- The tilting fork at a robot's wrist: carries the tool's reducer and the gears that drive it.
- Datum: wrist centre; x toward the tool, y left (the tilt axis), mm.
- Right: a round cheek closes it at y -86, pilot 164 × 4, twelve M6 on a 178 circle. Behind the pilot an oil seal, 164 across and 7 wide, sits against y -70.
- Left: bearing sleeves 45 across at x 0 and 88, flanges on y 68, each with four M4 on a 56 circle; between them an idler stud, foot 12 × 2.5, M5. Their three gears are 48 across, y 82 to 92. Positions within 0.05.
- Gear cover: face y 86, M5 at (x, z) (-33, ±31), (44, ±35), (119, ±32).
- Front: reducer at x 126, pilot 92 × 5, twelve M5 on a 120 circle, in threes 13° apart about the diagonals. Its mitre gear and the left shaft's, each 43 across, have their apex at x 88, y 0.
- Top: grease plug M10x1 at x 114, y 0, z 66; M5 for a clip at x 114, y 22, z 68.
- The forearm's head fills the fork: radius 78 from y -64 to -50, narrowing to 54 at y -36, then 54 on toward y 54, where its edge is rounded R12 and meets the face at radius 50.
- Calibration blocks: y -68, M5 at x 119, z -18 and -4; x -48, M4 at y 66, z ±8.
- 850 N m about y. 1,500 a year, light.

One casting holds both arms of the fork, the gear box and the reducer's seat, so the three gear centres, 44 apart, come from one machine setting and can be held to 0.05. Two bolted halves would add a joint right in that chain. The cored gear rooms rule out a plain die, so it is sand cast in A356 and milled from five sides.

The fork's gap runs from y -66 to 56, with its floor at x 82 on the right. That leaves 4 mm past the head's 78 mm flange, enough for two raw cast faces. On the left a faced collar 50 across stands at y 54.5. It stops the inner ring of the head's bearing with 0.5 mm of float.

The tilting torque enters through the right cheek's twelve screws. At 8 kN each and a friction of 0.15 they pass 12 × 8,000 × 0.15 × 0.089 = 1,280 N m, against 850.

A bore of 46 behind the reducer's seat makes room for the last pair of gears. A grease port and the calibration seats are milled on cast pads.

CAD program (build123d, mm):

```python
"""Wrist body."""

import math
from collections import namedtuple
from functools import cache
from build123d import *

FRONT, REAR, LEFT, RIGHT, UP, DOWN = (Vector(v) for v in [(1, 0, 0), (-1, 0, 0), (0, 1, 0), (0, -1, 0), (0, 0, 1), (0, 0, -1)])
ORIGIN = (0, 0, 0)
STOCK = 3  # on the cast faces that are machined
DRAFT = 2
LEAD_IN = 0.8
PAD_CORNER = 10
Metric = namedtuple("Metric", "pitch clearance head seat key")
METRIC = {3: Metric(0.5, 3.4, 5.5, 6.5, 2.5), 4: Metric(0.7, 4.5, 7, 8, 3), 5: Metric(0.8, 5.5, 8.5, 10, 4), 6: Metric(1, 6.6, 10, 11, 5),
          8: Metric(1.25, 9, 13, 15, 6), 10: Metric(1.5, 11, 16, 18, 8), 12: Metric(1.75, 13.5, 18, 20, 10), 16: Metric(2, 17.5, 24, 26, 14)}
PLUG_THREAD = 10
PLUG_PITCH = 1
PLUG_LENGTH = 8
HEAD_LEFT = 54
FORK_COLLAR_D, FORK_COLLAR = 50, HEAD_LEFT + 0.5  # a faced collar in the fork stops the inner ring of the head's bearing
CHEEK_R = 97
CHEEK_RING = (-86, -66)
CHEEK_BORE = 164
CHEEK_CIRCLE_R = 89
GEAR_BOX = [(-45, -43, 16), (130, -43, 16), (130, 43, 16), (-45, 43, 16)]
GEAR_BOX_INNER, GEAR_BOX_FLOOR, GEAR_BOX_RIM, GEAR_BOX_OUTER = 56, 68, 86, 102
YOKE_CORNERS, YOKE_FLANK, YOKE_FLOOR = [(92, 76, 6), (110, 30, 30)], [(-63, 100), (-56, 43, 30)], [(82, CHEEK_RING[1], 3.5), (88, GEAR_BOX_INNER, 12)]
SLEEVE_D = 45
SLEEVE_FLANGE = (65, 5)
IDLER_FOOT_D = 12
SLEEVE_TAP, SLEEVE_DRILL = 8, 9.4  # the depths of the holes for the sleeves' screws, under which the gear box's floor stays shut
T_SEAT, T_HOUSING_R, MITRE_HOUSING_R = 126, 67, 30
T_PAD_X, T_PAD_Y, T_PAD_TOP = (104, 124), (-11, 36), 68  # it carries the grease plug, and a screw for the user's clip
Gear = namedtuple("Gear", "module teeth width backlash")
WRIST_SPUR = Gear(2, 22, 10, 0.07)
IDLER_AT = WRIST_SPUR.module * WRIST_SPUR.teeth
LOWER_SHAFT_AT = 2 * IDLER_AT
Reducer = namedtuple("Reducer", "pilot_d pilot flange_d flange body_d body carrier_d output seal_d o_ring case_ring cord", defaults=(2.5,))
T_REDUCER = Reducer(92, 5, 134, 13, 108, 33, 88, 37, 100, 48, 100)
AXES = {"x": FRONT, "y": LEFT, "z": UP}
SKEW = Vector(0.3, 0.5, 0.8)  # lies along no axis


def outline(corners):
    """A face in XY from corners (u, v) or (u, v, radius)."""
    points, runs = [Vector(c[0], c[1]) for c in corners], []
    for i, (corner, p) in enumerate(zip(corners, points)):
        back, on = (points[i - 1] - p).normalized(), (points[(i + 1) % len(points)] - p).normalized()
        if len(corner) == 2:
            runs.append([p])
            continue
        half = math.radians(back.get_angle(on)) / 2
        reach, rise = corner[2] / math.tan(half), corner[2] / math.sin(half) - corner[2]
        runs.append([p + back * reach, p + (back + on).normalized() * rise, p + on * reach])
    edges = [Edge.make_three_point_arc(*run) for run in runs if len(run) == 3]
    edges += [Edge.make_line(a[-1], b[0]) for a, b in zip(runs, runs[1:] + runs[:1]) if (a[-1] - b[0]).length > 1e-6]
    face = Face(Wire.combine(edges)[0])
    return face if face.normal_at().Z > 0 else -face


def across(axis, at, centre=ORIGIN):
    """The sketch plane across an axis; its coordinates are the other two, in the order x, y, z."""
    plane = {"x": Plane.YZ, "y": Plane.XZ, "z": Plane.XY}[axis]
    return Plane(Vector(centre) + AXES[axis] * at, plane.x_dir, plane.z_dir)


def point(axis, at, u, v):
    return across(axis, at).from_local_coords((u, v))


def circle_of(axis, at, r, angles, centre=ORIGIN):
    return [Vector(centre) + point(axis, at, *polar(r, a)) for a in angles]


def polar(r, angle):
    return r * math.cos(math.radians(angle)), r * math.sin(math.radians(angle))


def evenly(count, start=0):
    return [start + 360 / count * i for i in range(count)]


def groups(middles, offsets):
    return [m + o for m in middles for o in offsets]


def mount(origin, z_dir, x_dir):
    return Plane(origin, x_dir, z_dir).location


def spun(axis, profile, centre=ORIGIN):
    """A solid of revolution from corners (radius, along the axis)."""
    radial = {"x": Vector(0, -1, -0.1), "y": Vector(-0.1, 0, -1), "z": Vector(-1, 0.1, 0)}[axis]
    return Solid.revolve(Plane(centre, radial, radial.cross(AXES[axis])) * outline(profile), 360, Axis(centre, AXES[axis]))


def slab(axis, start, end, corners, edge=0, centre=ORIGIN):
    """An outline drawn out along an axis, with all sharp edges rounded by edge."""
    solid = Solid.extrude(across(axis, start, centre) * outline(corners), AXES[axis] * (end - start))
    return solid.fillet(edge, solid.edges()) if edge else solid


def block(low, high, edge=3):
    low, high = [min(p) for p in zip(low, high)], [max(p) for p in zip(low, high)]
    solid = Solid.make_box(*(b - a for a, b in zip(low, high)), Plane(low))
    return solid.fillet(edge, solid.edges()) if edge else solid


def rod(at, way, d, length):
    return Solid.make_cylinder(d / 2, length, Plane(at, z_dir=way))


def boss(at, way, d, length, edge=2):
    """A cast boss whose top lies at a point and looks along way; it widens by the draft."""
    foot = d / 2 + length * math.tan(math.radians(DRAFT))
    return Plane(at, z_dir=way) * spun("z", [(0, -length), (foot, -length), (d / 2, 0, edge), (0, 0)])


def ring(inside, outside, start, end):
    return spun("z", [(inside / 2, start), (outside / 2, start), (outside / 2, end), (inside / 2, end)])


def above_and_below(half):
    """An outline from the corners on one side of v = 0."""
    return half + [(u, -v, *r) for u, v, *r in half[::-1]]


def oblong(u, v, width, height, r=2):
    return [(u + a * width / 2, v + b * height / 2, r) for a, b in [(-1, -1), (1, -1), (1, 1), (-1, 1)]]


Cut = namedtuple("Cut", "kind way points d depth above inner pitch drill along corner floor", defaults=(0, 0, 0, 0, 0, None, 0, ()))


def facing(way, at, d, inner=0, above=STOCK + 1):
    return Cut("face", way, [Vector(at)], d, 0, above, inner)


def bore(way, at, d, depth, inner=0):
    return Cut("bore", way, at if isinstance(at, list) else [Vector(at)], d, depth, 0, inner)


def seat(way, at, d, depth, inner=0):
    """A bore H7 with a lead-in."""
    return bore(way, at, d, depth, inner)._replace(kind="seat")


def pad(way, at, length, width, along, above=STOCK + 1, corner=PAD_CORNER):
    return Cut("pad", way, [Vector(at)], length, 0, above, width, along=along, corner=corner)


def holes(way, points, d, depth):
    return Cut("hole", way, points, d, depth)


def spot_faces(way, points, d, above):
    return Cut("spot", way, points, d, 0, above)


def taps(way, points, size, depth, drill=0, pitch=0):
    pitch = pitch or METRIC[size].pitch
    return Cut("tap", way, points, size, depth, pitch=pitch, drill=drill or math.ceil(depth + 2 * pitch))


def grease_ports(way, points, depth, above):
    return [spot_faces(way, points, 18, above), taps(way, points, PLUG_THREAD, PLUG_LENGTH + 2, depth, PLUG_PITCH)]


def removed(cuts):
    """The solids that the cuts take away."""
    for cut in cuts:
        r = cut.d / 2
        if cut.kind == "pad":
            tool = slab("z", 0, cut.above, oblong(0, 0, cut.d, cut.inner, cut.corner))
        elif cut.kind == "trough":
            tool = slab("y", -cut.inner / 2, cut.inner / 2, [*cut.floor, (r, cut.above), (-r, cut.above)])
            tool = tool.fillet(cut.corner, [e for e in tool.edges() if abs(e.center().Y) > 1 and abs(e.center().X) < r - 0.1 and e.center().Z < cut.above - 0.1])
        elif cut.kind == "face":
            tool = ring(cut.inner, cut.d, 0, cut.above)
        elif cut.kind == "spigot":
            k = cut.inner / 2
            tool = spun("z", [(k, 0), (r, 0), (r, cut.above + 1), (k - LEAD_IN - 1, cut.above + 1), (k, cut.above - LEAD_IN)])
        elif cut.kind == "seat":
            tool = spun("z", [(0, -cut.depth), (r, -cut.depth), (r, -LEAD_IN), (r + LEAD_IN, 0), (0, 0)])
        elif cut.kind == "tap":
            k = r - cut.pitch / 2
            core = [(0, -cut.drill), (k, -cut.drill), (k, -cut.depth)] if cut.drill > cut.depth else [(0, -cut.depth)]
            tool = spun("z", [*core, (r, -cut.depth), (r, 0), (0, 0)])
        elif cut.kind == "ream" and cut.drill > cut.depth:
            tool = spun("z", [(0, -cut.drill), (r - 0.15, -cut.drill), (r - 0.15, -cut.depth), (r, -cut.depth), (r, 0), (0, 0)])
        else:
            tool = ring(0, cut.d, -cut.depth, cut.above)
        yield from (mount(p, cut.way, cut.along or cut.way.cross(SKEW)) * tool for p in cut.points)


def creases(part, inside=True):
    """The sharp inside corners of the part that is being built, or its sharp outside edges."""
    seen, found = {}, ShapeList()
    for face in part.faces():
        for edge in face.edges():
            if edge in seen:
                middle = edge @ 0.5
                turn = face.normal_at(middle).cross(seen[edge].normal_at(middle)).dot(edge % 0.5)
                found += [edge] * ((-turn if inside else turn) > 0.05)
            seen[edge] = face
    return found.sort_by(Axis(ORIGIN, SKEW))


def brows(part):
    return creases(part, inside=False)


def near(value):
    return value - 1, value + 1


def within(edges, **spans):
    """The edges whose middles lie between two values of x, y or z."""
    return [edge for edge in edges if all(low <= edge.center().dot(AXES[axis]) <= high for axis, (low, high) in spans.items())]


def blend(part, shapes, r, **spans):
    """Joins shapes to the part that is being built, with a fillet where they meet it."""
    old = [edge @ 0.5 for edge in creases(part)]
    add(shapes)
    fillet([edge for edge in within(creases(part), **spans) if edge @ 0.5 not in old], r)


def machine(cuts):
    """Takes the cuts from the part that is being built; those that lie apart are taken together."""
    passes = []
    for tool in removed(cuts):
        box = tool.bounding_box(optimal=False)
        apart = lambda other: any(a > b + 0.1 for low, high in [(box, other), (other, box)] for a, b in zip(low.min, high.max))
        after = max((i + 1 for i, tools in enumerate(passes) if not all(apart(other) for _, other in tools)), default=0)
        passes += [[]] * (after == len(passes))
        passes[after].append((tool, box))
    for tools in passes:
        add([tool for tool, _ in tools], mode=Mode.SUBTRACT)


class Bolts(namedtuple("Bolts", "size length way points grip")):
    """Socket cap screws: the points are under their heads, way is toward the heads, grip is what they clamp."""

    def clearance(self, sunk=0):
        through = [holes(self.way, self.points, METRIC[self.size].clearance, self.grip + 1)]
        return [spot_faces(self.way, self.points, METRIC[self.size].seat, sunk), *through] if sunk else through

    def tapped(self, through=0):
        """The threads; through: the thickness of a wall that they pass."""
        depth = math.ceil(self.length - self.grip + 1.5 * METRIC[self.size].pitch)
        mouths = [p - self.way * self.grip for p in self.points]
        if through and through < depth + 2 * METRIC[self.size].pitch:
            return [taps(self.way, mouths, self.size, through + 0.5, through + 0.5)]
        return [taps(self.way, mouths, self.size, depth, through and through + 0.5)]

    def from_below(self):
        """The clearance holes, drilled from the joint's face."""
        return [holes(-self.way, [p - self.way * self.grip for p in self.points], METRIC[self.size].clearance, self.grip + 1)]

    def moved(self, place):
        turn = Location(ORIGIN, place.orientation)
        way = Vector([round(c, 9) for c in (turn * Pos(self.way)).position])
        return self._replace(way=way, points=[(place * Pos(p)).position for p in self.points])

    def seen_from(self, place):
        return self.moved(place.inverse())


SLEEVES = [mount((x, 0, 0), LEFT, FRONT) for x in (0, LOWER_SHAFT_AT)]


def on_plane(axis, at, spots):
    return [point(axis, at, u, v) for u, v in spots]


CHEEK_OUTER_BOLTS = Bolts(6, 20, RIGHT, circle_of("y", CHEEK_RING[0] - 8, CHEEK_CIRCLE_R, evenly(12, 15)), 8)
SLEEVE_BOLTS = Bolts(4, 12, UP, circle_of("z", GEAR_BOX_FLOOR + SLEEVE_FLANGE[1], 28, evenly(4, 45)), SLEEVE_FLANGE[1])
IDLER_BOLT = Bolts(5, 25, LEFT, [Vector(IDLER_AT, GEAR_BOX_FLOOR + 15, 0)], 18)
GEAR_COVER_BOLTS = Bolts(5, 20, LEFT, on_plane("y", GEAR_BOX_OUTER - 5, [(x, s * z) for x, z in [(-33, 31), (IDLER_AT, 35), (119, 32)] for s in (-1, 1)]), GEAR_BOX_OUTER - 5 - GEAR_BOX_RIM)
T_CASE_BOLTS = Bolts(5, 22, FRONT, circle_of("x", T_SEAT + T_REDUCER.flange, 60, groups(evenly(4, 45), (-13, 0, 13))), T_REDUCER.flange)
T_PAD_BOLT = Bolts(5, 8, UP, [Vector(sum(T_PAD_X) / 2, 22, T_PAD_TOP)], 0)
B_ZERO_SEAT = -48
T_ZERO_SEAT = -68
B_ZERO_BOLTS = Bolts(4, 45, REAR, on_plane("x", B_ZERO_SEAT - 38, [(66, -8), (66, 8)]), 38)
T_ZERO_BOLTS = Bolts(5, 20, RIGHT, on_plane("y", T_ZERO_SEAT - 10, [(119, -18), (119, -4)]), 10)
T_PLUG = (UP, [Vector(sum(T_PAD_X) / 2, 0, T_PAD_TOP - 2)])


def gear_room(start, end, radii):
    """Three overlapping circles round the spur gears of the wrist."""
    with BuildPart() as room:
        for x, r in zip((0, IDLER_AT, LOWER_SHAFT_AT), radii):
            add(rod((x, start, 0), LEFT, 2 * r, end - start))
    return room.part


def yoke():
    (outer, inner), (x, z, _), rim = CHEEK_RING, YOKE_CORNERS[0], GEAR_BOX_RIM + STOCK
    tangent = polar(CHEEK_R, math.degrees(math.atan2(z, x) + math.acos(CHEEK_R / math.hypot(x, z))))
    with BuildPart() as fork:
        with BuildSketch(across("y", outer + 1)):
            Circle(CHEEK_R)
            add(outline(above_and_below([tangent, *YOKE_CORNERS])))
        extrude(amount=-outer - 1, dir=LEFT)
        add(slab("y", 0, rim, GEAR_BOX))
        add(slab("x", -110, 140, above_and_below([(outer, CHEEK_R + 3), *YOKE_FLANK, (rim, YOKE_FLANK[-1][1])])), mode=Mode.INTERSECT)
        add(slab("z", -110, 110, [(-110, inner), *YOKE_FLOOR, (-110, GEAR_BOX_INNER)]), mode=Mode.SUBTRACT)
        fillet(within(brows(fork), y=(outer, -1)) + within(brows(fork), y=(1, GEAR_BOX_RIM)), 4)
    return fork.part


@cache
def wrist_skin():
    joint, top, r = CHEEK_RING[0], T_SEAT + 2 * STOCK, MITRE_HOUSING_R
    hood = slab("y", -r - 2, GEAR_BOX_FLOOR, above_and_below([(100, r), (LOWER_SHAFT_AT - r, r, r)]))
    with BuildPart() as skin:
        add(yoke())
        blend(skin, spun("x", [(0, 92), (36, 92), (T_HOUSING_R, 116, 12), (T_HOUSING_R, top), (0, top)]), 10)
        blend(skin, hood.fillet(20, within(hood.edges(), x=(0, 99), y=near(-r - 2))), 8)
        blend(skin, block((B_ZERO_SEAT - STOCK, GEAR_BOX_INNER + 1, -18), (-35, 76, 18), 2), 2)
        blend(skin, block((104, T_ZERO_SEAT - STOCK, -27), (T_SEAT - 1, -45, 5), 2), 3)
        blend(skin, block((T_PAD_X[0], T_PAD_Y[0], 36), (T_PAD_X[1], T_PAD_Y[1], T_PAD_TOP), 2), 3)
        blend(skin, boss((0, FORK_COLLAR - STOCK, 0), RIGHT, FORK_COLLAR_D, 8, 1), 3)
        add(rod((0, joint - STOCK, 0), LEFT, 2 * CHEEK_R, STOCK + 8))
    return skin.part


@cache
def wrist_room():
    outer, inner = CHEEK_RING
    with BuildPart() as room:
        add(rod((0, outer - 25, 0), LEFT, CHEEK_BORE - 12, inner - outer + 27))
        add(gear_room(GEAR_BOX_FLOOR + STOCK, GEAR_BOX_RIM + 25, (31, 24, 31)))
        # The room of the last mitre gears, open to both of their shafts.
        r = SLEEVE_D / 2 - STOCK
        add(spun("y", [(0, -r), (r, -r, 10), (r, GEAR_BOX_RIM), (0, GEAR_BOX_RIM)], (LOWER_SHAFT_AT, 0, 0)))
        add(spun("x", [(0, LOWER_SHAFT_AT), (r - 1, LOWER_SHAFT_AT), (r - 1, T_SEAT + 25), (0, T_SEAT + 25)]))
    return room.part


WRIST_CUTS = [
    facing(RIGHT, (0, CHEEK_RING[0], 0), 2 * CHEEK_R + 6, 144),
    seat(RIGHT, (0, CHEEK_RING[0], 0), CHEEK_BORE, 16, CHEEK_BORE - 12),
    facing(RIGHT, (0, FORK_COLLAR, 0), FORK_COLLAR_D + 8),
    *CHEEK_OUTER_BOLTS.tapped(),
    pad(RIGHT, (123.5, T_ZERO_SEAT, -11), 60, 22, UP),
    *T_ZERO_BOLTS.tapped(),
    pad(LEFT, (42.5, GEAR_BOX_RIM, 0), 182, 92, FRONT),
    *[bore(LEFT, (x, GEAR_BOX_RIM, 0), d, GEAR_BOX_RIM - GEAR_BOX_FLOOR) for x, d in [(0, 68), (IDLER_AT, 54), (LOWER_SHAFT_AT, 68)]],
    seat(LEFT, (0, GEAR_BOX_FLOOR, 0), SLEEVE_D, GEAR_BOX_FLOOR - FORK_COLLAR + 1),
    seat(LEFT, (LOWER_SHAFT_AT, GEAR_BOX_FLOOR, 0), SLEEVE_D, GEAR_BOX_FLOOR),
    seat(LEFT, (IDLER_AT, GEAR_BOX_FLOOR, 0), IDLER_FOOT_D, 3),
    *IDLER_BOLT.tapped(9),
    *[cut._replace(depth=SLEEVE_TAP, drill=SLEEVE_DRILL) for place in SLEEVES for cut in SLEEVE_BOLTS.moved(place).tapped()],
    *GEAR_COVER_BOLTS.tapped(),
    facing(FRONT, (T_SEAT, 0, 0), 2 * T_HOUSING_R + 16, above=8),
    seat(FRONT, (T_SEAT, 0, 0), T_REDUCER.pilot_d, T_REDUCER.pilot + 0.5),
    bore(FRONT, (T_SEAT - T_REDUCER.pilot, 0, 0), 46, T_SEAT - T_REDUCER.pilot - LOWER_SHAFT_AT - 4),
    *T_CASE_BOLTS.tapped(),
    pad(REAR, (B_ZERO_SEAT, 66, 0), 42, 26, UP),
    *B_ZERO_BOLTS.tapped(),
    *grease_ports(*T_PLUG, 46, 4), *T_PAD_BOLT.tapped()]

with BuildPart() as wrist:
    add(wrist_skin())
    add(wrist_room(), mode=Mode.SUBTRACT)
    machine(WRIST_CUTS)

result = wrist.part
```
